Please design the arm that links a focus screw to the sliding lens holder inside a telescope's barrel. Radii are from the barrel's axis.

The holder offers a flat at 38.6 mm with two M3 threads, 7 mm either side of centre. The screw runs parallel to the axis at 63 mm, in a bronze nut 7.9 mm in diameter and 10 mm long that the arm must hold. A spring of 9 mm outside diameter, round the same screw, presses on the arm's rear face.

Between them is the barrel wall, with a slot 22.2 mm wide across and 18 mm long along the axis, its corners rounded to 3.5 mm. The arm must be free to move 4 mm each way in it; the slot's ends may then stop it. Force at the nut is 60 N, 90 at most. It sits under the camera in cold, damp air. One per telescope, six a year.

The slot sets the section: 18 mm less 8 mm of travel leaves 10 mm along the axis, and 22 mm across clears each side by 0.1 mm. The corners are rounded to 3.5 mm like the slot's. It is a plain block, so I mill it from aluminium bar and drill it in a jig.

It reaches from the flat at 38.6 mm to 69 mm, which gives the spring a full seat round the nut. The nut goes into an 8 mm hole and is bonded there.

Two M3 screws run the whole length of the arm into the holder, either side of the nut. At 90 N the arm sees 2.2 N m at the flat. Its bending is only 6.7 MPa, with the rounded corners and screw holes taken off the section, and prying over half the 10 mm height pulls each screw with about 220 N, well within an M3 screw's preload. The thinnest spot is the 1.3 mm between nut hole and screw holes.

The part in CadQuery (millimetres):

```python
"""Focus arm."""

import cadquery as cq

CELL_FLAT = 38.6
FOCUS_R = 63
FOCUS_NUT_D = 8
FOCUS_ARM = (22, 10)
FOCUS_ARM_TOP = 69
FOCUS_ARM_SCREW = 7
CLEAR = {3: 3.4, 4: 4.5, 5: 5.5, 6: 6.6, 8: 9, 10: 11, 12: 13.5}
SLOT_R = 3.5

arm = (
    cq.Workplane("YZ", origin=(CELL_FLAT, 0, 0))
    .rect(*FOCUS_ARM)
    .extrude(FOCUS_ARM_TOP - CELL_FLAT)
    .edges("|X")
    .fillet(SLOT_R)
    .faces(">Z")
    .workplane(origin=(FOCUS_R, 0, 0))
    .hole(FOCUS_NUT_D)
    .faces(">X")
    .workplane(origin=(0, 0, 0))
    .pushPoints([(y, 0) for y in (-FOCUS_ARM_SCREW, FOCUS_ARM_SCREW)])
    .hole(CLEAR[3])
)

result = arm
```
